- Keeps a motor winding's live terminals, up to 325 V, from the cast shield around them.
- Datum: the shield's joint face z = 0, z rearward, and the motor's axis.
- The shield's round pocket is 52.4 mm across, from its open tip at z = -4 to a step at z = 4.3.
- Twelve live pins, 0.8 thick, stand on radius 24.3 up to z = 1.1, every 30°, the nearest 15° to either side of +y and of -y. Their board is 51 mm across.
- An insulator's rim lies in front, up to z = -5.
- Power wires enter at +y through a slot in the shield, 10.6 wide with half-round ends, from z = 1.1 to 4.7. No metal may lie bare at its front edge and its ends.
- Air inside at about 100 °C; no load.
- One in each motor, 10,000 a year.

The board's edge leaves only 0.7 mm to the pocket's wall, too little for a moulded sleeve. Polyester film 0.25 mm thick leaves 0.4 mm free and is solid insulation. It is cut flat with a steel-rule die and rolled, which needs hardly any tooling.

The strip is 9 mm high. It starts on the pocket's step and ends at z = -4.7, so it stands 0.7 mm out past the metal tip and still clears the insulator by 0.3 mm. Rolled, it measures 52.35 across and leaves room for a film of glue.

The ends leave a 0.5 mm seam, placed opposite the wires and midway between two pins, about 6 mm from each. For the wires there is a notch open to the rear edge. It is 8.6 mm wide and starts 0.6 mm behind the slot's front edge, so the film overlaps the slot's front by 0.6 mm, and both ends by 1 mm at their middle. The ends are half round, so this overlap shrinks toward the step, where the slot is only 9.26 mm wide. A notch of 9.4 mm would bare 0.07 mm of metal there at each end; with 8.6 mm the film overlaps by 0.3 mm even there, and the four wires, 6.8 mm side by side, still pass.

The model, in OpenSCAD:

```openscad
/*
Shield liner.

z = 0 is its front edge, which lies at z = -4.7 from the shield's joint face.
The stations (..._AT) count from the motor's mounting face, 67 in front of that joint face.
*/

$fn = 360;
eps = 0.01;

FRAME = 60;
HALF = FRAME / 2;
BODY_AT = 11;
BODY_LEN = 56;
REAR_AT = BODY_AT + BODY_LEN;
REAR_POCKET_D = 52.4;  // bored for the liner
REAR_POCKET_Z = 4.3;
SHIELD_LINER_T = 0.25;  // between the winding's terminals and the casting
SHIELD_LINER_H = 9;
SHIELD_LINER_SEAM = 0.5;
SLOT_L = 10.6;
SLOT_W = 3.6;
GLUE = 0.05;
POWER_CAP_AT = 69.9;

module ring(outer, inner, height) {
    linear_extrude(height)
        difference() {
            circle(d = outer);
            circle(d = inner);
        }
}

// The plane y = HALF, with x across the motor; the notch is cut inward from it.
module top_face(z) {
    translate([0, HALF, z]) rotate([90, 0, 0]) children();
}

SHIELD_LINER_AT = REAR_AT + REAR_POCKET_Z - SHIELD_LINER_H;
SHIELD_LINER_R = (REAR_POCKET_D - GLUE) / 2 - SHIELD_LINER_T;
// The slot's ends are half round: the notch is narrow enough to bare no metal at the pocket's step, where the slot is 9.26 wide
LINER_NOTCH_W = SLOT_L - 2;
LINER_NOTCH_Z = POWER_CAP_AT - SLOT_W / 2 + 0.6 - SHIELD_LINER_AT;
LINER_NOTCH_R = 1;

module liner() {
    difference() {
        ring(2 * (SHIELD_LINER_R + SHIELD_LINER_T), 2 * SHIELD_LINER_R, SHIELD_LINER_H);
        translate([-SHIELD_LINER_SEAM / 2, -HALF, -eps])
            cube([SHIELD_LINER_SEAM, HALF, SHIELD_LINER_H + 2 * eps]);
        top_face(LINER_NOTCH_Z + SHIELD_LINER_H / 2)
            linear_extrude(HALF)
                offset(r = LINER_NOTCH_R)
                    square([LINER_NOTCH_W - 2 * LINER_NOTCH_R, SHIELD_LINER_H - 2 * LINER_NOTCH_R], center = true);
    }
}

liner();
```
